A steel partition separates the sampler's vial chamber, at 4 °C, from the electronics and cooler behind it, at up to 30 °C. Its rear needs insulating, and fans behind must not draw air through the chamber.

Measure y from the case's middle and z from its floor. The case's sides are at y = ±178.8. Its top flanges lie at z = 280.6; between y = ±148 the lid lies at 281.8. The partition stops 2.6 mm short of floor and flanges. Boxes behind leave 7 mm of depth. The evaporator's housing covers y = -152 to 32 up to z = 182.8 and must stay open to the partition.

Through the partition come lead bundles of about 10 mm at (122, 256.8) and 6 mm at (157, 256.8), and a flat cable 27 wide at (-38, 224.8). Rubber grommets line the two bundles' holes; their lips, 28 across, stand 2 mm out of the partition's rear. Fan leads pass the housing's edge at (-152, 108.8). Screw tips stand out at y = -155 and 85, z = 183.8 and 266.8. One per sampler, 3,000 a year.

Self-adhesive closed-cell foam sheet, 6 mm thick, uses the 7 mm of depth and leaves 1 mm for sliding the boxes in. Over the grommets' lips it bulges to 8 mm, but there the box behind is open, and its floor and sides pass clear. About 0.067 m² remains round the evaporator's housing. At 0.04 W/mK and 26 K it passes at most 12 W.

The outline matters as much as the thickness. The sheet runs past the partition's edges to floor, sides, flanges and lid, to close the 2.6 mm gaps that the steel needs for sliding in. At floor, flanges and lid it is 1.5 mm oversize, so that the foam presses on them, and still does when it is cut 1 mm short. An outline that only just touches them, cut 1 mm short, leaves a slit of 1 x 358 mm along the top, more than all the lead holes together.

The leads get close holes: 11 mm, 7 mm and a slit of 28 x 3. Together that is about 220 mm² before the leads fill it. A notch at the housing's edge passes the fan leads, and four 8 mm squares clear the screw tips. It is all one flat shape, so a single die cuts it.

The part in CadQuery (millimetres):

```python
"""Partition insulation. Behind the partition, from the evaporator's housing (COLD_BOX) out to floor, sides and lid, and close round the leads: the fans draw no air through the chamber, and no cold steel faces the electronics.

Here z = 0 lies 21.2 under the case's floor, and the partition's rear is at x = 140.
"""

import cadquery as cq

SAMPLER_H = 324
SHEET = 1.2
FLOOR = 20  # underside of a case
CASE_HALF = 180
CASE_FLANGE = 32
INNER, DECK_0 = CASE_HALF - SHEET, FLOOR + SHEET
HEADROOM = 21  # from a case's top to its module's top
PARTITION = 140
COLD_FAN = (-60, 80)
PARTITION_GROMMETS = [(122, 278), (157, 278)]
FLEX_SLOT = (-38, 246)
COLD_BOX = (-152, 32, DECK_0 + SHEET, 204)
PAD_T = 6
LEAD_HOLES = (11, 7)
FLEX_SLIT = (28, 3)
SQUEEZE = 1.5  # oversize at floor, flanges and lid, so that the foam presses on them
TRANSPORT_SCREWS = [(y, z) for y in (-155, 85) for z in (205, 288)]


def seat():
    return cq.Workplane("YZ", origin=(PARTITION - PAD_T, 0, 0))


def rects(centres, width, height, r=0):
    blocks = seat().pushPoints(centres).rect(width, height).extrude(PAD_T)
    return blocks.edges("|X").fillet(r) if r else blocks


def rect(u0, u1, v0, v1, r=0):
    return rects([((u0 + u1) / 2, (v0 + v1) / 2)], abs(u1 - u0), abs(v1 - v0), r)


(left, right, _, top), lid, lip = COLD_BOX, SAMPLER_H - HEADROOM, CASE_HALF - CASE_FLANGE

# Self-adhesive closed-cell foam, cut from sheet.
result = (
    rect(-INNER, INNER, DECK_0 - SQUEEZE, lid - SHEET + SQUEEZE, 2)
    .union(rect(-lip, lip, top, lid + SQUEEZE))
    .cut(rect(left, right, FLOOR - SQUEEZE, top))
)

for d, at in zip(LEAD_HOLES, PARTITION_GROMMETS):
    result = result.cut(seat().pushPoints([at]).circle(d / 2).extrude(PAD_T))

result = (
    result
    .cut(seat().pushPoints([FLEX_SLOT]).slot2D(*FLEX_SLIT).extrude(PAD_T))
    .cut(rects([(left, COLD_FAN[1] + 50)], 18, 12, 2))
    .cut(rects(TRANSPORT_SCREWS, 8, 8, 2))
)
```
